This block joins a vacuum lifter's suction line to its instruments. The line's axis is the datum: hose elbows with G1/4 threads enter from both ends, seating 73 mm either side of the middle. A gauge with a 63 mm case and two vacuum switches of 36 mm diameter, all G1/4, face the operator side by side; the gauge is central, and its seat must be 15 mm in front of the axis for its glass to reach the cover. The block is screwed to a pad 10 mm behind the axis, with two M5 threads 44 mm apart and 22 mm above it. The air is damp and water must not stay in the instruments. Make 400 a year.

Seats at ±73 mm, 15 mm in front and 10 behind already suggest a plain bar: aluminium 6061-T6, 25 x 40, sawn to 146. It is easy to drill and tap, and replaces a string of tees with their joints.

One 11.8 mm bore runs right through, drilled from both ends. The three instrument ports are drilled from the front face, 8 mm above its axis. They cut into the upper part of the bore, and their lowest edge lies 8 mm above the bore's floor, so water runs out of them into the line.

The switches sit 53 mm from the gauge. Half a gauge and half a switch take 49.5, which leaves 3.5 mm between them. Every port is tapped G1/4 for 9 mm. The two 5.5 mm screw holes pass above the bore with 13 mm of metal between, so they can't leak.

The part in CadQuery (millimetres):

```python
"""Manifold. The suction line runs through it; the gauge and both switches stand above that bore and drain into it. The origin is the bore's middle."""

import cadquery as cq

THICK = 6
M5_CLEAR = 5.5
PIPE_D = 13.16
PIPE_DRILL = 11.8
TANK_SECTION = (150, 100)
TANK_Y = -12
TANK_FAR = TANK_Y + TANK_SECTION[1] / 2
MOUNT_PITCH = 44
MANIFOLD_SIZE = (146, 25, 40)
MANIFOLD_FOOT = 308
BORE_Y = 54
BORE_Z = 319
GAUGE_Z = 327
SENSOR_X = 53
MANIFOLD_SCREW_Z = 341
PORT_DEPTH = 9
MANIFOLD_FACE = TANK_FAR + THICK + MANIFOLD_SIZE[1]
RIGHT = (1, 0, 0)
BACK = (0, 1, 0)
MANIFOLD_PORTS = [((s * MANIFOLD_SIZE[0] / 2, 0, 0), (s, 0, 0)) for s in (-1, 1)] + [((x, MANIFOLD_FACE - BORE_Y, GAUGE_Z - BORE_Z), BACK) for x in (-SENSOR_X, 0, SENSOR_X)]

part = cq.Workplane(
    "XY", origin=(0, MANIFOLD_FACE - BORE_Y - MANIFOLD_SIZE[1], MANIFOLD_FOOT - BORE_Z)
).box(*MANIFOLD_SIZE, centered=(True, False, False))

for mouth, way in MANIFOLD_PORTS:
    part = (
        part.copyWorkplane(cq.Workplane(cq.Plane(origin=mouth, normal=way)))
        .pushPoints([(0, 0)])
        .cboreHole(PIPE_DRILL, PIPE_D, PORT_DEPTH, depth=cq.Vector(mouth).dot(cq.Vector(way)))
    )

screw_plane = cq.Plane(
    origin=(0, MANIFOLD_FACE - BORE_Y, MANIFOLD_SCREW_Z - BORE_Z), xDir=RIGHT, normal=BACK
)
result = (
    part.copyWorkplane(cq.Workplane(screw_plane))
    .pushPoints([(-MOUNT_PITCH / 2, 0), (MOUNT_PITCH / 2, 0)])
    .hole(M5_CLEAR)
)
```
